- Carries five circuit boards above a plywood deck on a mobile lift, and keeps their solder side off the wood.
- Datum: centre of the deck, all in mm.
- Main board, 166 × 102: holes at x −141, −63, 15 and y −43, 49.
- Four driver boards, 28 × 34: holes at (70, −33), (90, −7), (110, −33), (130, −7), (70, 13), (90, 39), (110, 13), (130, 39).
- Board holes are 3.2. Screws are 2.9 × 19 and must bite about 10 into the deck. Boards are 1.6 thick, with pins standing 1.6 below them.
- A cover drops over everything. Inside, at the deck, it measures 295 × 115.9; from there up, its front wall (−y) leans inward by 16°.
- A cable clip is screwed directly to the deck within x 23 to 49, y 37 to 47, with its cords leaving toward +y.
- It must stay in place while boards are changed.
- Indoors, some warmth from the electronics. Quantity: one.

Screw length fixes the height of the boards: 19 − 1.6 − 10 leaves about 7 mm, so the bosses are 7 mm high from the deck. Above the 2 mm floor this leaves 5 mm under the boards, and the solder pins use 1.6 mm of it.

There is one boss for each of the 14 screws, 7 mm across with a 3.4 mm hole. The screws pass right through into the wood, so the plastic is only squeezed and needs no threads. Two separate screws hold the tray itself, which therefore stays put when a board comes off.

The floor measures 294 × 114 mm. That is 0.5 to 1 mm a side less than the cover's inside at the deck. The leaning front wall leaves 0.3 mm at the top of the floor, which still clears, so the tray's edge guides the cover into place. A bay in the rear edge leaves the cable clip on bare wood.

It is printed flat with the bosses up, without support. PETG stands the warmth better than PLA. One print replaces 14 loose spacers, which would be awkward to line up under the boards.

The part in build123d (millimetres):

```python
"""Board tray. Floor between the boards and the wood, with a boss under each board screw; its edge pilots the cover."""

from build123d import *

BOARD_LIFT = 7
BOARD_HOLE_D = 3.2
MAIN_AT = (-63, 3)
MAIN_HOLES = [(x, y) for x in (-78, 0, 78) for y in (-46, 46)]
DRIVER_AT = [(x, y) for y in (-20, 26) for x in (80, 120)]
DRIVER_HOLES = [(-10, -13), (10, 13)]
CORD_CLIP_AT = (30, 42)
CLIP_W = 10
TRAY_L, TRAY_W, TRAY_T, TRAY_BOSS_D = 294, 114, 2, 7
TRAY_SCREWS = [(-110, -50), (135, 3)]
UP = (Align.CENTER, Align.CENTER, Align.MIN)
BOARD_SCREWS = [(MAIN_AT[0] + x, MAIN_AT[1] + y) for x, y in MAIN_HOLES] + [(a + x, b + y) for a, b in DRIVER_AT for x, y in DRIVER_HOLES]
CLEAR_4 = 4.5

with BuildPart() as tray:
    with BuildSketch():
        RectangleRounded(TRAY_L, TRAY_W, 4)
        with Locations((CORD_CLIP_AT[0] + 7, TRAY_W / 2)):  # bay for the cords' clip
            RectangleRounded(32, TRAY_W - 2 * CORD_CLIP_AT[1] + 2 * CLIP_W, 3, mode=Mode.SUBTRACT)
    extrude(amount=TRAY_T)
    with Locations(*BOARD_SCREWS):
        Cylinder(TRAY_BOSS_D / 2, BOARD_LIFT, align=UP)
        Hole(BOARD_HOLE_D / 2 + 0.1)
    with Locations(*TRAY_SCREWS):
        Hole(CLEAR_4 / 2)

result = tray.part
```
